Three circuit boards of a small drone stand above each other on four M2 screws. They must float in soft grommets to keep vibration from a gyro, yet the nuts must be tight enough not to shake loose. Design the piece that makes both possible.

It goes round the screw, between a nut below and a nut above, and takes their clamping force of about 200 N. The grommets slide on it and have a 2.5 mm bore. Each board is 1.2 thick. Its grommet stands 2.9 below it and 1.8 above it when free, and each of these two ends should be squeezed by 0.1 to 0.3 so that it neither rattles nor goes hard. Dry air, 12,000 pieces a year.

The nuts have to clamp on metal and leave the grommets alone, so the piece is a stiff tube that is a little shorter than the free grommets.

Three boards with free grommets stack up to 3 × (2.9 + 1.2 + 1.8) = 17.7 mm. Squeezing each of the six ends by 0.2 takes off 1.2, so the tube is 16.5 long. The squeeze then stays the same however the nuts are tightened, as long as the tube does not yield. In soft 304 it would do so at about 1.45 mm² × 200 MPa = 290 N, which an M2 screw can exceed, so the nuts are tightened to the 200 N and not by feel.

The outside is 2.5, to fit the grommets. A wall of 0.2 leaves a 2.1 bore, which passes the M2 screw with 0.1 to spare. The wall's section is 1.45 mm², so 200 N gives 138 MPa, below the roughly 200 MPa at which even soft 304 stainless yields. Drawn tube has this section already, so it is only sawn to length and tumbled, which takes off burrs that would cut the silicone.

The model, in FreeCAD:

```python
"""Spacer."""

import FreeCAD as App
import Part
from FreeCAD import Vector

GROMMET_BELOW = 2.7
GROMMET_ABOVE = 1.6
BOARD_T, BOARD_GAP = 1.2, GROMMET_BELOW + GROMMET_ABOVE
SPACER_D, SPACER_WALL, SPACER_H = 2.5, 0.2, 3 * (BOARD_T + BOARD_GAP)
bore = SPACER_D - 2 * SPACER_WALL
outside = SPACER_D
height = SPACER_H

ring = Part.makeCylinder(outside / 2, height)
ring = ring.cut(Part.makeCylinder(bore / 2, height + 2, Vector(0, 0, -1)))

result = ring
Part.show(result)
```
